- Hub of an idle wheel at the middle joint of a tiny climbing robot; it only rolls.
- It turns on one ball bearing, 0.5 × 1.5 × 0.6. Measured from the wheel's middle plane, outward positive, the bearing lies from −0.8 to −0.2.
- The bearing's inner ring, 0.85 across, is fixed to a 0.48 shaft that ends at +0.8. The outer ring's bore is 1.15.
- The body's side is at −1.0.
- Tyre: an O-ring 3.5 × 1.5, to sit at 7 across with its cord thinned to 1.42.
- Load: at most the robot and its payload, 0.036 N.
- Twenty a year.

With 0.036 N to carry, strength decides nothing here; running true does. The hub is printed in resin, 4.6 across and 1.6 wide, and the bearing's seat is then sized on a lathe, true to the rims.

The seat opens on the inner face and is 0.6 deep, so the bearing lies flush and the disc keeps 0.2 from the body. At 1.55 it leaves 0.025 a side for retaining compound. A 0.1 lead-in helps the bearing in.

From the seat a 1.1 hole runs on to the outer face. It leaves a shoulder for the outer ring alone, clear of the 0.85 inner ring, and room round the shaft's end.

The round groove matches the stretched cord, with a radius of 0.71, and sits 0.04 deep into the tyre's own circle. The O-ring holds by its stretch, without glue.

The model, in OpenSCAD:

```openscad
// Free hub.

$fn = 96;

LEAD_IN = 0.1;  // at the mouths of bores and seats
BEARING_WIDTH = 0.6;
HUB_SEAT_D = 1.55;
TYRE_D = 7;  // a free wheel's tyre is an O-ring 3.5 x 1.5 as it sits, stretched 12%
TYRE_CORD = 1.42;
TYRE_SEATING = 0.04;  // it flattens so far in its groove
HUB_D = 4.6;
HUB_WIDTH = 1.6;
HUB_EDGE = 0.05;
FREE_HUB_HOLE = 1.1;
BEAD_R = (TYRE_D - TYRE_CORD) / 2;
EPS = 0.01;

// A disc with a round groove for a stretched O-ring 3.5 x 1.5; its outer face looks along +z.
module hub_blank() {
    r = HUB_D / 2;
    h = HUB_WIDTH / 2;
    rotate_extrude()
        difference() {
            polygon([
                [0, -h],
                [r - HUB_EDGE, -h],
                [r, -h + HUB_EDGE],
                [r, h - HUB_EDGE],
                [r - HUB_EDGE, h],
                [0, h]
            ]);
            translate([BEAD_R + TYRE_SEATING, 0])
                circle(d = TYRE_CORD);
        }
}

difference() {
    hub_blank();
    cylinder(d = FREE_HUB_HOLE, h = HUB_WIDTH + 2 * EPS, center = true);
    // Seat for a ball bearing 0.5 x 1.5 x 0.6
    translate([0, 0, -HUB_WIDTH / 2 - EPS]) {
        cylinder(d = HUB_SEAT_D, h = BEARING_WIDTH + EPS);
        cylinder(r1 = HUB_SEAT_D / 2 + LEAD_IN + EPS, r2 = HUB_SEAT_D / 2, h = LEAD_IN + EPS);
    }
}
```
